Students connect to the robot's computer at the tail, through this cover. It closes a frame window 72 wide and 116 high; datum is the window's middle. M4 nuts sit in the frame at (±24, ±66), the flat face is about 85 wide, and floor plates stand out 75.5 above and below.

Four sockets with extension leads mount from behind. The first three have M3 threads 30 apart:
- USB: mouth 13.4 x 6.4, flange 38 x 11
- HDMI: mouth 15.4 x 6.4, flange 38 x 11
- Ethernet: mouth 15.4 x 13.4, flange 38 x 18
- serial DE-9: shell 17.7 x 9.2, flange 30.8 x 12.5, held by jack posts 25 apart

All sizes are in millimetres. Plugs go in and out many times a day, sometimes several together, and fingers need room between them. Fifty a year.

The sockets go in one column on the centre line. Side by side, two 38 mm flanges would not fit a 72 mm window. From the top come USB at 42 mm, HDMI at 16, Ethernet at -12 and serial at -42. That leaves at least 13 mm between neighbouring flanges, and all of them stay inside the window.

The sheet is 2 mm 5052 aluminium, laser-cut, which makes square openings as easily as round ones. The three upper openings are 0.3 mm larger all round than their mouths. The serial opening is 18.4 x 10 mm. Each socket has two 3.4 mm holes for its screws or posts. These take the push of a plug, and the sheet in front of the flange takes the pull, so neither reaches the lead behind.

Outside, the cover is 79 x 147 mm with 10 mm corners. It overlaps the window on every side and clears the floor plates by 2 mm. Four 4.5 mm holes meet the frame's nuts.

The model, in FreeCAD:

```python
"""Connector panel."""

import FreeCAD as App
import Part
from FreeCAD import Vector

CLEAR = {2.5: 2.9, 3: 3.4, 4: 4.5, 5: 5.5, 8: 8.3, 12: 12.3, 22: 22.3}
PANEL_W, PANEL_H, PANEL_T, PANEL_R = 79, 147, 2, 10
PANEL_SCREWS = [(u, v) for u in (-24, 24) for v in (-66, 66)]
SOCKETS = {"USB socket": (42, 14, 7, 30), "HDMI socket": (16, 16, 7, 30), "Ethernet socket": (-12, 16, 14, 30)}
SERIAL_AT, SERIAL_HOLE, SERIAL_SCREWS = (0, -42), (18.4, 10), [(-12.5, 0), (12.5, 0)]  # D-sub DE-9


def shifted(at, points):
    return [(at[0] + x, at[1] + y) for x, y in points]


def holes(points, diameter):
    """Cylinders along z that cut through holes in the panel."""
    return [Part.makeCylinder(diameter / 2, PANEL_T, Vector(x, y, 0)) for x, y in points]


def block(size, at=(0, 0)):
    """A box that stands on at."""
    width, height, thickness = size
    return Part.makeBox(width, height, thickness, Vector(at[0] - width / 2, at[1] - height / 2, 0))


def socket_screws(name):
    pitch = SOCKETS[name][3]
    return [(-pitch / 2, 0), (pitch / 2, 0)]


def socket_opening(name):
    v, width, height, _ = SOCKETS[name]
    return [block((width, height, PANEL_T), (0, v))] + holes(shifted((0, v), socket_screws(name)), CLEAR[3])


def panel_outline():
    plate = block((PANEL_W, PANEL_H, PANEL_T))
    corners = [e for e in plate.Edges if abs(e.BoundBox.ZLength - PANEL_T) < 0.01]
    return plate.makeFillet(PANEL_R, corners)


cuts = holes(PANEL_SCREWS, CLEAR[4])
for name in SOCKETS:
    cuts += socket_opening(name)
cuts.append(block((*SERIAL_HOLE, PANEL_T), SERIAL_AT))
cuts += holes(shifted(SERIAL_AT, SERIAL_SCREWS), CLEAR[3])

panel = panel_outline().cut(cuts)

result = panel
Part.show(result)
```
